A small control console hangs beside the mast of a pallet truck. This part carries it from the left mast rail.

- Datum: the rail's outer side face and its front edge.
- The side face is 121 deep and free at this height. The rail is weldable steel.
- The console's back is a 2 mm sheet in a plane 94 ahead of the rail's front edge. It has two 6.6 holes 60 outboard of the rail's side face, 1,040 and 1,120 above the floor.
- The console comes off from the front, and its inside is reached only from there.
- It weighs about 5 kg, and a stay below takes part of that.
- Someone may knock the screen sideways with 100 N, 109 ahead of the console's back.
- Hands pass near it.
- 60 are needed a year.

The rail's side and the console's back stand at right angles, so one bent plate joins them. The arm lies against the rail for 60, enough for welds along its edges, and runs 94 forward. There it turns outward into a 90 mm leaf behind the console.

A sideways knock bends the arm where it leaves the rail: 100 N x 203 mm / (120 x 6² / 6) = 28 MPa. Mild steel 6 thick is ample. It also gives an M6 screw a full diameter of thread, so the leaf is tapped and no nut has to be held behind it.

The height of 120 puts each thread 20 from an edge. The inside bend radius is 6, one thickness, which mild steel takes cold.

The blank is laser-cut, bent, drilled and tapped. It is tumbled so that its edges do not cut hands, then welded on and painted with the mast.

CAD program (build123d, mm):

```python
"""Console bracket, placed as on the truck: the rail's outer side face is at x = -310 and its front edge at y = 436; y grows toward the back, and z = 0 is the floor."""

from build123d import *

MAST_BACK = 557
RAIL_D = 121
RAIL_Y = MAST_BACK - RAIL_D / 2
OUTER_X = 310
CONSOLE_Y1 = 342
CONSOLE_BOLTS = [(-370, 1040), (-370, 1120)]
CONSOLE_BRACKET_T = 6
Y = Vector(0, 1, 0)
Z = Vector(0, 0, 1)
CUT = Mode.SUBTRACT


def rounded(points, radii):
    face = Face(Wire.make_polygon([Vector(*p) for p in points]))
    if face.normal_at().Z < 0:
        face = Face(Wire.make_polygon([Vector(*p) for p in reversed(points)]))
    for index, radius in radii.items():
        face = face.fillet_2d(radius, [face.vertices().sort_by_distance(Vector(*points[index]))[0]])
    return face


def folded(points, thickness, radius):
    """The section of a bent sheet: points run along one face, the metal lies to their left, radius is inside the bends."""
    line = [Vector(*p) for p in points]
    ways = [(b - a).normalized() for a, b in zip(line, line[1:])]
    lefts = [Z.cross(w) for w in ways]
    other = [p + (a + b) * (thickness / (1 + a.dot(b))) for p, a, b in zip(line, [lefts[0], *lefts], [*lefts, lefts[-1]])]
    radii = {}
    for k in range(1, len(line) - 1):
        outside = ways[k - 1].cross(ways[k]).Z > 0
        radii[k], radii[2 * len(line) - 1 - k] = (radius + thickness, radius) if outside else (radius, radius + thickness)
    return rounded([(p.X, p.Y) for p in line + other[::-1]], radii)


def boss(points, way, diameter, length, mode=Mode.ADD):
    add([Solid.make_cylinder(diameter / 2, length, Plane(Vector(*p), z_dir=way)) for p in points], mode=mode)


def drill(points, way, diameter, depth):
    boss(points, way, diameter, depth, CUT)


low, high = CONSOLE_BOLTS[0][1] - 20, CONSOLE_BOLTS[1][1] + 20
with BuildPart() as bracket:
    extrude(Pos(0, 0, low) * folded([(-400, CONSOLE_Y1), (-OUTER_X, CONSOLE_Y1), (-OUTER_X, RAIL_Y)], CONSOLE_BRACKET_T, CONSOLE_BRACKET_T), high - low, Z)
    drill([(x, CONSOLE_Y1, z) for x, z in CONSOLE_BOLTS], Y, 6, CONSOLE_BRACKET_T)

result = bracket.part
```
